The main deck of a quadcopter covers the roots of four arms and carries everything in the equipment bay above. From the aircraft's centre, with y towards the tail, it meets M3 standoffs at (±9.2, ±34), (±15.3, -88) and (±9.3, 96) mm, knurled nuts for 4.2 mm holes at (±18.3, ±26.5), electronics screws on a 30.5 mm square (M3) or 20 mm square (M2), a transmitter on a 20 mm square (M2) centred at y = 61, and two upright camera plates with tabs 2.5 x 6 mm at (±10.75, -85). Each arm pushes its edge upwards with about 176 N, 7.5 mm outside the arm's screws; 2,000 a year are needed for dry outdoor use.

One sheet locates every unit, so their positions don't depend on stacked brackets. Carbon fibre epoxy, 3 mm thick, takes the arm's push at 176 x 7.5 / 22.5 = 59 MPa over a 15 mm strip. It also gives the knurled nuts enough depth to bite.

The plate is about 204 mm long. It is widest, 46.5 mm, over the arm roots, and narrower towards nose and tail, where it carries only light units.

The tab slots are 2.7 x 6.2 mm, which leaves 0.1 mm a side. A round cutter can't make their square corners, so each corner has a 1.6 mm relief hole. Four windows along the centreline save mass between the mounting patterns. Two small holes near y = -56 can take a wire tie. Everything is cut through from one side by routing.

The part in build123d (millimetres):

```python
"""Middle plate."""

from build123d import *

PLATE_T = 3
CHEEK_T = 2.5
M3_HOLE, M2_HOLE, PRESS_NUT_HOLE, RELIEF_D = 3.2, 2.2, 4.2, 1.6
CORNERS = [(-1, -1), (1, -1), (1, 1), (-1, 1)]
NOSE_POST, ROOT_POST, TAIL_POST, PRESS_NUT = (15.3, -88), (9.2, 34), (9.3, 96), (18.3, 26.5)
STACK_PITCH, SMALL_PITCH, VTX_Y = 30.5, 20, 61  # the 30.5 and 20 board patterns
MIDDLE_OUTLINE = [(0, -101.5, 0), (6.5, -101.5, 3), (10, -104.8, 2.5), (17, -99, 8), (20.3, -89, 7), (18, -82, 4), (15.3, -79, 3), (15.3, -41, 4), (23.8, -29, 4),
                  (19.5, -19, 6), (19.5, 19, 6), (23.8, 29, 4), (16, 40, 4), (16, 75, 6), (11.5, 82, 6), (13.6, 91, 8), (13.4, 100.3, 3.9), (0, 100.3, 0)]
MIDDLE_WINDOWS = [[(0, -82, 2.5), (5, -78, 2.5), (5, -63.5, 2.5), (0, -59, 2.5)], [(0, -54, 2.5), (4.5, -51, 2.5), (4.5, -46, 2.5), (0, -43, 2.5)],
                  [(0, 52, 2.5), (5, 56, 2.5), (5, 66, 2.5), (0, 70, 2.5)], [(0, -7.5, 2.5), (6, -3.5, 2.5), (6, 3.5, 2.5), (0, 7.5, 2.5)]]
WIRE_TIE_HOLE = (4.3, -56.3)
CAMERA_W = 19
TAB_Y = -85
TAB_L = 6
TAB_PLAY = 0.2
CHEEK_X = (CAMERA_W + CHEEK_T) / 2
UP = (Align.CENTER, Align.CENTER, Align.MIN)


def outline(corners, plane=Plane.XY):
    """A face through corners (x, y, radius)."""
    clockwise = sum(a[0] * b[1] - a[1] * b[0] for a, b in zip(corners, corners[1:] + corners[:1])) < 0
    with BuildSketch() as sketch:
        Polygon(*[c[:2] for c in (corners[::-1] if clockwise else corners)], align=None)
        for x, y, radius in corners:
            if radius:
                fillet(sketch.vertices().sort_by_distance((x, y, 0))[0], radius)
    return plane * sketch.face()


def both_sides(half):
    """The whole of an outline that is symmetric about x = 0."""
    half = [c for c in half if c[0] or c[2]]
    return half + [(-x, y, r) for x, y, r in reversed(half) if x]


def pair(x, y):
    return [(-x, y), (x, y)]


def four(x, y):
    return [(i * x, j * y) for i, j in CORNERS]


STACK_HOLES = four(STACK_PITCH / 2, STACK_PITCH / 2)
VTX_HOLES = [(x, VTX_Y + y) for x, y in four(SMALL_PITCH / 2, SMALL_PITCH / 2)]
END_POSTS = pair(*NOSE_POST) + pair(*TAIL_POST)
POSTS = four(*ROOT_POST) + END_POSTS
TAB_SLOTS = pair(CHEEK_X, TAB_Y)
SLOT_SIZE = (CHEEK_T + TAB_PLAY, TAB_L + TAB_PLAY)
SLOT_RELIEFS = [(x + i, y + j) for x, y in TAB_SLOTS for i, j in four(SLOT_SIZE[0] / 2 - 0.2, SLOT_SIZE[1] / 2 - 0.2)]

with BuildPart() as plate:
    extrude(outline(both_sides(MIDDLE_OUTLINE)), PLATE_T)
    for window in MIDDLE_WINDOWS:
        extrude(outline(both_sides(window)), PLATE_T, mode=Mode.SUBTRACT)
    with Locations(*POSTS, *STACK_HOLES):
        Hole(M3_HOLE / 2)
    with Locations(*four(*PRESS_NUT)):
        Hole(PRESS_NUT_HOLE / 2)
    with Locations(*VTX_HOLES, *four(SMALL_PITCH / 2, SMALL_PITCH / 2), *pair(*WIRE_TIE_HOLE)):
        Hole(M2_HOLE / 2)
    with Locations(*TAB_SLOTS):
        Box(*SLOT_SIZE, PLATE_T, align=UP, mode=Mode.SUBTRACT)
    with Locations(*SLOT_RELIEFS):
        Hole(RELIEF_D / 2)

result = plate.part
```
